- Closes the filler neck of a drone's 16 L spray tank; opened by a gloved hand at every refill.
- Datum: neck axis, on the face that presses the seal; z up.
- Neck: outside thread 98 x 4 mm, from z = -19.6 to its top at z = -2.1. The top rim is 89 to 94 mm across.
- Seal: soft sponge ring, 93.8 mm outside, 84 mm bore, 3 mm thick; to be squeezed by 30%.
- Tank: the neck's flange is at z = -25.6. The hollow round the neck has about 55 mm radius at z = -26 and widens upward.
- Pressure: 0.02 bar, about 15 N on the cap, plus slosh.
- Pesticide, fertiliser, sun.
- Should come off in about four turns.
- 300 a year.

The load is small; chemicals and gloved hands decide the design. PP stands the spray liquids and moulds well, but plain PP turns brittle in the sun, so it must be a UV-stabilised grade.

An unscrewing core would be costly for 300 caps a year. The cap is moulded with a plain band inside, 93 mm in bore from the seal's recess down to z = -18, so that the core draws straight out. On a lathe the band is bored to 93.7 mm (98 - 1.08 x 4), and the 98 x 4 thread is chased. The program draws the threaded length of the band at the thread's outer 98 mm; a mould cut to that would leave nothing to thread. The thread runs from z = -8 to -18. It leaves the neck after a lift of 15.9 mm, or four turns. Below it the mouth opens to 99 mm, to guide the cap on.

Above the thread, from z = -2 to -8, the bore is turned out to 99 mm before the thread is chased. At 98 mm it would be the same as the neck's thread that enters it, and the cap could bind before it seals. This relief clears the neck by 0.5 mm all round, and leaves 2 mm of wall.

The seal sits in a 93 mm recess, 2 mm deep. The ring is 0.8 mm larger, so it stays in when the cap is lifted.

The top is 2 mm thick inside a low rim. Below the relief the skirt is about 2.8 mm thick behind the thread, and 2.4 mm at the mouth. Twenty ribs give grip. The outside stays within 53.2 mm radius, inside the tank's hollow.

The part in build123d (millimetres):

```python
"""Filler cap. Origin under its top. The thread is 98 x 4."""

import math
from build123d import *

NECK_D = 98
CAP_D, CAP_H, CAP_TOP_T, CAP_RIBS, CAP_DISH, CAP_DISH_DEPTH = 104, 27, 2.5, 20, 90, 0.5
CAP_THREAD, CAP_MOUTH = (-8, -18), NECK_D + 1  # under the cap's top, so that it comes off in four turns
SEAL_SEAT = 93
SEAL_SEAT_DEPTH = 2
DOWN = (0, 0, -1)
ON, UNDER = (Align.CENTER, Align.CENTER, Align.MIN), (Align.CENTER, Align.CENTER, Align.MAX)


def outline(points, r=0):
    """A face through points; a third number is that corner's radius."""
    if sum(a[0] * b[1] - a[1] * b[0] for a, b in zip(points, [*points[1:], points[0]])) < 0:
        points = points[::-1]
    corners = []
    for before, p, after in zip([points[-1], *points], points, [*points[1:], points[0]]):
        tip, radius = Vector(p[:2]), p[2] if len(p) > 2 else r
        a, b = (Vector(before[:2]) - tip).normalized(), (Vector(after[:2]) - tip).normalized()
        half = math.acos(max(a.dot(b), -1)) / 2
        run = radius / math.tan(half)
        corners.append([tip + a * run, tip + (a + b).normalized() * radius * (1 / math.sin(half) - 1), tip + b * run] if run > 1e-6 else [tip])
    edges = []
    for (p, q), corner, following in zip(zip(points, [*points[1:], points[0]]), corners, [*corners[1:], corners[0]]):
        if len(corner) > 1:
            edges.append(Edge.make_three_point_arc(*corner))
        if (gap := following[0] - corner[-1]).length > 1e-6:
            assert gap.dot(Vector(q[:2]) - Vector(p[:2])) > 0, f"the radii at {p} and {q} run into each other"
            edges.append(Edge.make_line(corner[-1], following[0]))
    return Face(Wire(edges))


def rod(at, along, d, length):
    return Solid.make_cylinder(d / 2, length, Plane(at, z_dir=along))


def drill(points, along, d, depth):
    add([rod(at, along, d, depth) for at in points], mode=Mode.SUBTRACT)


def spin(profile, mode=Mode.ADD, at=Location()):
    """Revolves an (r, z) outline about z."""
    add(at * Solid.revolve(Plane.XZ * outline(profile), 360, Axis.Z), mode=mode)


skirt = CAP_H - CAP_TOP_T
with BuildPart() as cap:
    spin([(0, -skirt), (CAP_D / 2 + 1.2, -skirt), (CAP_D / 2 + 1.2, 2 - skirt), (CAP_D / 2, 2 - skirt), (CAP_D / 2 - 0.6, CAP_TOP_T, 3), (0, CAP_TOP_T)])
    with Locations((0, 0, CAP_TOP_T)):
        Cone(CAP_DISH / 2, CAP_DISH / 2 + 2, CAP_DISH_DEPTH, align=UNDER, mode=Mode.SUBTRACT)  # dished top inside a low rim
    with PolarLocations(CAP_D / 2 - 1.2, CAP_RIBS):
        with Locations((0, 0, 1 - skirt)):
            Cone(2.2, 1.7, skirt - 5, align=ON)  # grip ribs
    drill([(0, 0, 0)], DOWN, SEAL_SEAT, SEAL_SEAT_DEPTH)
    drill([(0, 0, -SEAL_SEAT_DEPTH)], DOWN, NECK_D, skirt)
    drill([(0, 0, -SEAL_SEAT_DEPTH)], DOWN, CAP_MOUTH, -CAP_THREAD[0] - SEAL_SEAT_DEPTH)  # relief above the thread, as wide as the mouth, so that the neck can't bind
    drill([(0, 0, CAP_THREAD[1])], DOWN, CAP_MOUTH, skirt)

result = cap.part
```
